This is the upper half of a prosthetic knee, 150 a year, for a 100 kg wearer. Sizes are from the knee axis, leg upright.

- Bearings: two 20 x 32 x 7, outer faces 52 mm apart, in a fork 53 mm wide.
- Above: an M20 x 1 stud, 7.5 mm long, with a 34 mm flange seating 22.5 mm up.
- Damper: eye 10 mm wide on a 6 x 32 mm pin, 17.5 mm behind and 16.5 mm up; 4.5 kN.
- Straight stop: two 9 mm bumpers, 26 mm ahead, 14.5 mm either side, tops 13 mm up; 83 N m.
- Bent stop at 125°: a flat wall on the shin, 19.5 mm ahead of the axis, usable from 10 to 27 mm below it, 33 mm wide; 100 N m. The shin leans 4° forward when straight.
- Two 6 mm sockets, upright, 26 mm ahead, 6.5 mm either side.
- Inside: a 28 mm ring magnet, and a sensor and leads fixed to the axle. One of these, the sockets' 1.5 mm lead, coils round the axle and has its other end fixed in the hub.

Everything in this knee meets here, and the bearing seats, damper pin and stud must stay true to each other. One block of 7075-T6, milled on five sides, does that without joints.

The hub has 19 mm radius, which leaves 3 mm round the bearings. Its bore is 28 mm for the magnet. The middle 17 mm is open below, so that the sensor and leads can stay with the shin while the head turns. A groove 1.85 mm deep in one side of the bore takes the sockets' lead past its coil to the coil's far end.

A 6 mm deck runs forward over the bumpers. 83 N m at 26 mm is 3.2 kN, shared by two. The same deck holds the sockets.

Behind, two lugs carry the damper's pin, with a 10.2 mm slot for its eye. Their heels are flats that lie on the shin's wall at 125°. 100 N m at about 22 mm is 4.5 kN; if only 8 mm of each 7.5 mm wide heel bears, that is 38 MPa.

The model, in build123d:

```python
"""Knee head."""

import math
from collections import namedtuple
from build123d import *

Arc = namedtuple("Arc", "a b radius")
Bore = namedtuple("Bore", "at along d depth kind pitch through", defaults=("drill", 0, False))
X = Vector(1, 0, 0)
Z = Vector(0, 0, 1)
SIDES = (1, -1)


def sin(angle):
    return math.sin(math.radians(angle))


def cos(angle):
    return math.cos(math.radians(angle))


def tan(angle):
    return math.tan(math.radians(angle))


def swung(point, angle, about=(0, 0)):
    """A point of an outline, turned about the origin and moved to another."""
    a, b, *radius = point
    return (about[0] + a * cos(angle) - b * sin(angle), about[1] + a * sin(angle) + b * cos(angle), *radius)


def tangent(centre, radius, point, side):
    """Where a line from the point touches the circle."""
    way = math.degrees(math.atan2(point[1] - centre[1], point[0] - centre[0]))
    return swung((radius, 0), way + side * math.degrees(math.acos(radius / math.dist(centre, point[:2]))), centre)


def mirrored(half):
    """A whole outline from its half on the positive side."""
    return [*half, *((-a, *rest) for a, *rest in reversed(half))]


def box_corners(a0, b0, a1, b1, radius=0):
    return [(a0, b0, radius), (a1, b0, radius), (a1, b1, radius), (a0, b1, radius)]


PRESS = 0.04
BOND = 0.1
SEAL_LEAD = 20  # degrees, the slope of a "lead" cone; this part has none
FINE = 1
FLANGE_R = 17
FLANGE_H = 5.5
STUB_D = 20
SHIN_LEAN = 4
KNEE_LAND = 28
KNEE_FLEXION = 125
PIN_D = 6


def across(pivot, x):
    return Vector(x, *pivot[:2])


HEAD_HALF, HEAD_R, HEAD_DECK, HEAD_CEILING, HEAD_TOP = 26, 19, 19, 13, KNEE_LAND - FLANGE_H
ROD_PIN = (17.5, 16.5)
ROD_LUG_R = 6
ROD_LUG_OUT = 16
EYE_HALF = 5
HEAD_SLOT, FORK_LOW = 8.5, 10
EYE_SLOT = box_corners(-EYE_HALF - BOND, ROD_PIN[0] - ROD_LUG_R, EYE_HALF + BOND, 40)
BEARING_OD = 32
BEARING_W = 7
HEAD_BORE = 28
HEAD_SIDE = [(-32, HEAD_CEILING), (-HEAD_R, HEAD_CEILING, 3), (-HEAD_R, 0), Arc(HEAD_R, 0, HEAD_R), Arc(0, HEAD_DECK, HEAD_R), (-32, HEAD_DECK)]
HEAD_PLAN = mirrored([(9, -31, 15), (21, -27, 8), (HEAD_HALF, -17, 10), (HEAD_HALF, 40)])
CHASSIS_FLOOR = -HEAD_R - 0.5  # the shin's flat wall, on which the lugs' heels lie at full flexion
HEEL_ROOT, HEEL_TIP = (swung((CHASSIS_FLOOR, z), SHIN_LEAN + KNEE_FLEXION) for z in (-10, -27))
HEAD_LUG = [(5, HEEL_ROOT[1]), HEEL_ROOT, (*HEEL_TIP, 1.5), tangent(ROD_PIN, ROD_LUG_R, HEEL_TIP, 1), Arc(ROD_PIN[0], HEAD_TOP, ROD_LUG_R),
            (5, HEAD_TOP)]
LEAD_WAY_R, LEAD_WAY_W, LEAD_WAY_ANGLES = 13.6, 4.5, (130, 190)
JACK_D = 6
JACKS = [(s * 6.5, -26) for s in SIDES]
HEAD_HOLES = [Bore(Z * HEAD_TOP, -Z, STUB_D, HEAD_TOP - 8, "tap", FINE, True),
              *(Bore(X * s * HEAD_HALF, X * -s, BEARING_OD - PRESS / 2, BEARING_W, "bore") for s in SIDES),
              Bore(across(ROD_PIN, ROD_LUG_OUT), -X, PIN_D, 2 * ROD_LUG_OUT, "ream", through=True),
              *(Bore((x, y, HEAD_DECK), -Z, JACK_D, HEAD_DECK - HEAD_CEILING, "ream", through=True) for x, y in JACKS)]


def segments(points):
    """An outline as pieces (start, end, middle), where middle is None on a straight one."""
    flat, ends = [Vector(p[0], p[1]) for p in points], []
    for k, (point, here) in enumerate(zip(points, flat)):
        before, after = flat[k - 1] - here, flat[(k + 1) % len(flat)] - here
        if isinstance(point, Arc):
            rise = abs(point.radius) - math.sqrt(max(point.radius**2 - before.length**2 / 4, 0))
            ends.append((here, here + before / 2 + Z.cross(before).normalized() * math.copysign(rise, point.radius)))
        elif len(point) > 2 and point[2]:
            u, v = before.normalized(), after.normalized()
            half = math.degrees(math.acos(u.dot(v))) / 2
            ends += [(here + u * point[2] / tan(half), None),
                     (here + v * point[2] / tan(half), here + (u + v).normalized() * point[2] * (1 / sin(half) - 1))]
        else:
            ends.append((here, None))
    return [(ends[k - 1][0], end, middle) for k, (end, middle) in enumerate(ends) if (end - ends[k - 1][0]).length > 1e-6]


def outline(points, plane=Plane.XY):
    return plane * Face(Wire([Edge.make_three_point_arc(a, m, b) if m is not None else Edge.make_line(a, b) for a, b, m in segments(points)]))


def disc(radius, centre=(0, 0), plane=Plane.XY):
    return plane * Face(Wire.make_circle(radius, Plane((*centre, 0))))


def drill(holes):
    """Cuts holes in the open part. A blind thread has its core hole 1.5 pitches deeper, a blind reamed hole its pilot."""
    cutters = []
    for h in holes:
        mouth = Plane(Vector(h.at), z_dir=h.along)
        if h.kind == "sink":
            cutters.append(Solid.make_cone(h.d / 2, 0, h.depth, mouth))
            continue
        if h.kind == "lead":
            cutters.append(Solid.make_cone(h.d / 2 + h.depth * tan(SEAL_LEAD), h.d / 2, h.depth, mouth))
            continue
        cutters.append(Solid.make_cylinder(h.d / 2, h.depth, mouth))
        if h.kind == "tap" and not h.through:
            cutters.append(Solid.make_cylinder((h.d - h.pitch) / 2, h.depth + 1.5 * h.pitch, mouth))
        if h.kind == "ream" and not h.through:
            cutters.append(Solid.make_cylinder(h.d / 2 - 0.1, h.depth + 0.5, mouth))
    for cutter in cutters:
        add(cutter, mode=Mode.SUBTRACT)


with BuildPart() as head:
    extrude(outline(HEAD_SIDE, Plane.YZ), HEAD_HALF + 1, both=True)
    extrude(outline(HEAD_PLAN), 30, both=True, mode=Mode.INTERSECT)
    extrude(outline(HEAD_LUG, Plane.YZ), ROD_LUG_OUT, both=True)
    extrude(disc(FLANGE_R, plane=Plane.XY.offset(HEAD_TOP)), HEAD_CEILING - HEAD_TOP)
    slot = [(-40, -30), (40, -30), (40, FORK_LOW), (5, FORK_LOW), (5, HEAD_CEILING), (-40, HEAD_CEILING)]
    extrude(outline(slot, Plane.YZ), HEAD_SLOT, both=True, mode=Mode.SUBTRACT)
    extrude(outline(EYE_SLOT), 30, dir=Z, mode=Mode.SUBTRACT)
    extrude(disc(HEAD_BORE / 2, plane=Plane.YZ), HEAD_HALF, both=True, mode=Mode.SUBTRACT)
    with BuildSketch(Plane.YZ):
        SlotArc(Edge.make_circle(LEAD_WAY_R, start_angle=LEAD_WAY_ANGLES[0], end_angle=LEAD_WAY_ANGLES[1]), LEAD_WAY_W)
    extrude(amount=HEAD_HALF, dir=-X, mode=Mode.SUBTRACT)
    drill(HEAD_HOLES)

result = head.part
```
